This part holds the lower bearing of a pump spindle under its motor. The datum is the housing's underside.

- Housing: 71.9 mm bore; on an 82 mm circle, four M4 threads 90° apart and two 5.5 mm oil drillings that empty downward, opposite each other and midway between threads.
- Bearing: 35 mm outside, from 22 to 32 mm below the datum, in two rubber rings of 1.5 mm cord. It must slide as the shaft grows.
- Spring: 34 mm outside, 29 mm inside, 20 mm long. It presses the bearing's outer ring down with 70 N.
- Shaft: 22.6 mm across, at 24,000 rpm. Its 40 mm balancing flange starts 39 mm below the datum.
- Sensor board: 7 mm above the datum, on 3 mm spacers and two M3 screws 58 mm apart, in line with the oil drillings.

Fourteen leads from motor and board pass down, and so does stray oil. The finished spindle is lowered through a 92 mm bore. Surroundings are oil and backing vacuum, baked at 100 °C. Yearly need: 300.

I turn a flanged cup from 304 stainless, then mill its openings.

A spigot, 71.88 mm across and 4 mm high, centres it in the housing. The flange is 91 mm across, so it follows the spindle through the 92 mm bore.

One 35.1 mm bore takes both spring and bearing. The bearing has 0.05 mm all round and slides on two rubber rings, each in a 2 mm groove. The spring stands against a shoulder at the top of the bore. It pushes the carrier up against the housing, so the four M4 screws don't carry the preload. Above the shoulder a 26 mm hole clears the shaft by 1.7 mm.

Two curved windows, 11 mm wide, pass the leads and let oil drain from the top. Two 5.5 mm holes continue the housing's oil drillings. The sensor board's M3 threads lie in the solid parts between the windows.

The hub ends 36 mm down, 3 mm above the spinning flange.

The part in CadQuery (millimetres):

```python
"""Bearing carrier. The lower bearing slides in it; its windows pass the leads and drain the oil."""

import math
import cadquery as cq

REGISTER = 0.01
EDGE = 0.5
LEG_H = 65
ROOM_FLOOR = 57
UPPER_WIDTH, LOWER_WIDTH, LOWER_OUTSIDE = 12, 10, 17.5  # 6005 and 6003
FLOAT = 0.05
DAMPER_W = 2
DAMPER_DEPTH = 1.3
DAMPER_OFF = 2.5
HOUSING_R = 46
UPPER_SEAT = 98
HOUSING_TAIL = 6
MOTOR_R = 36
MOTOR_SEAT = MOTOR_R - 0.05  # the stator is shrunk in
RETURNS = (5, 2, 41, 90)  # bolts: size, count, radius, start
UPPER_AT = -25
LOWER_AT = -163
CARRIER_T, CARRIER_TOP, CARRIER_HUB_R, CARRIER_END, CARRIER_NECK_R, SPRING_SEAT = 6, 4, 23, -36, 13, -2
WINDOW_R, WINDOW_W, WINDOW_ARC = 29, 11, 80
CARRIER_BOLTS = (4, 4, 41, 45)
BOARD_BOLTS = (3, 2, 29, 90)
CLEAR = {3: 3.4, 4: 4.5, 5: 5.5, 6: 6.6, 8: 9}
HOUSING_Z = LEG_H + ROOM_FLOOR
CARRIER_Z = HOUSING_Z - HOUSING_TAIL
UPPER_Z = HOUSING_Z + UPPER_SEAT
ROTOR_Z = UPPER_Z + UPPER_WIDTH - UPPER_AT
LOWER_Z = ROTOR_Z + LOWER_AT - LOWER_WIDTH
LOWER_DAMPERS = [LOWER_Z + LOWER_WIDTH / 2 + side * DAMPER_OFF for side in (-1, 1)]


def sink(z, bolts, diameter, depth):
    """Round holes into a face."""
    _, count, radius, start = bolts
    return cq.Workplane("XY", origin=(0, 0, z)).polarArray(radius, start, 360, count).circle(diameter / 2).extrude(-depth)


def clear(z, bolts, depth):
    return sink(z, bolts, CLEAR[bolts[0]], depth)


def damped_seat(outside, heights):
    """Corners, going down, of a bearing seat with a groove for each damping ring."""
    seat, root = outside + FLOAT, outside + DAMPER_DEPTH
    return [(r, z + side * DAMPER_W / 2) for z in reversed(heights) for r, side in ((seat, 1), (root, 1), (root, -1), (seat, -1))]


def polar(radius, angle):
    return radius * math.cos(math.radians(angle)), radius * math.sin(math.radians(angle))


seat = LOWER_OUTSIDE + FLOAT
flange_r = HOUSING_R - EDGE
register_r = MOTOR_SEAT - REGISTER
section = [
    (seat + EDGE, CARRIER_END),
    (CARRIER_HUB_R - EDGE, CARRIER_END),
    (CARRIER_HUB_R, CARRIER_END + EDGE),
    (CARRIER_HUB_R, -CARRIER_T),
    (flange_r - EDGE, -CARRIER_T),
    (flange_r, -CARRIER_T + EDGE),
    (flange_r, 0),
    (register_r, 0),
    (register_r, CARRIER_TOP - EDGE),
    (register_r - EDGE, CARRIER_TOP),
    (CARRIER_NECK_R, CARRIER_TOP),
    (CARRIER_NECK_R, SPRING_SEAT),
    (seat, SPRING_SEAT),
    *damped_seat(LOWER_OUTSIDE, [z - CARRIER_Z for z in LOWER_DAMPERS]),
    (seat, CARRIER_END + EDGE),
]
carrier = cq.Workplane("XZ").polyline(section).close().revolve(360, (0, 0, 0), (0, 1, 0))

inner, outer = WINDOW_R - WINDOW_W / 2, WINDOW_R + WINDOW_W / 2
window = (
    cq.Workplane("XY", origin=(0, 0, CARRIER_TOP))
    .moveTo(*polar(inner, -WINDOW_ARC / 2))
    .threePointArc((inner, 0), polar(inner, WINDOW_ARC / 2))
    .tangentArcPoint(polar(outer, WINDOW_ARC / 2), relative=False)
    .threePointArc((outer, 0), polar(outer, -WINDOW_ARC / 2))
    .tangentArcPoint(polar(inner, -WINDOW_ARC / 2), relative=False)
    .close()
    .extrude(-CARRIER_TOP - CARRIER_T)
)

result = (
    carrier
    .cut(window)
    .cut(window.rotate((0, 0, 0), (0, 0, 1), 180))
    .cut(clear(0, CARRIER_BOLTS, CARRIER_T))
    .cut(clear(0, RETURNS, CARRIER_T))
    .cut(sink(CARRIER_TOP, BOARD_BOLTS, BOARD_BOLTS[0], CARRIER_TOP + CARRIER_T))
)
```
